At the root of a robot's wrist fork is a 62 mm round opening, through which a fitter drives the forearm's screws. It needs a removable cover that keeps fingers off the cables behind it. From the opening's centre, the flat face around it has M3 threads at 36 mm up and down and 18 mm to each side. The fork's cheeks stand 35 mm to each side of the centre, and the wrist swings past 10 mm in front of the face. The arm works indoors and carries no load here; 120 a year.

A flat plate does this job. It is laser-cut from 1.5 mm 5052 sheet, which needs no tool and adds almost nothing to the moving forearm, and is painted like the rest.

It measures 86 × 67 mm with 4 mm corners. Across the fork that leaves 1.5 mm to each cheek, enough to drop it in without scraping paint. Lengthwise it runs 7 mm past the screw centres. The plate covers the opening's edge by 2.5 mm at the sides and 12 mm above and below.

The four 3.4 mm holes take button-head screws. Plate and heads together stand 3.2 mm off the face, which leaves the wrist nearly 7 mm.

The part in CadQuery (millimetres):

```python
"""Forearm lid."""

import cadquery as cq

CLEAR = {3: 3.4, 4: 4.5, 5: 5.5, 6: 6.6, 8: 9.0}
SHEET = 1.5
FORE_LID, FORE_LID_SCREWS = (43, 33.5), [(y, z) for y in (-36, 36) for z in (-18, 18)]

thickness = SHEET

result = (
    cq.Workplane("XY")
    .rect(2 * FORE_LID[0], 2 * FORE_LID[1])
    .extrude(thickness)
    .edges("|Z")
    .fillet(4)
    .faces(">Z")
    .workplane(origin=(0, 0, thickness))
    .pushPoints(FORE_LID_SCREWS)
    .hole(CLEAR[3])
)
```
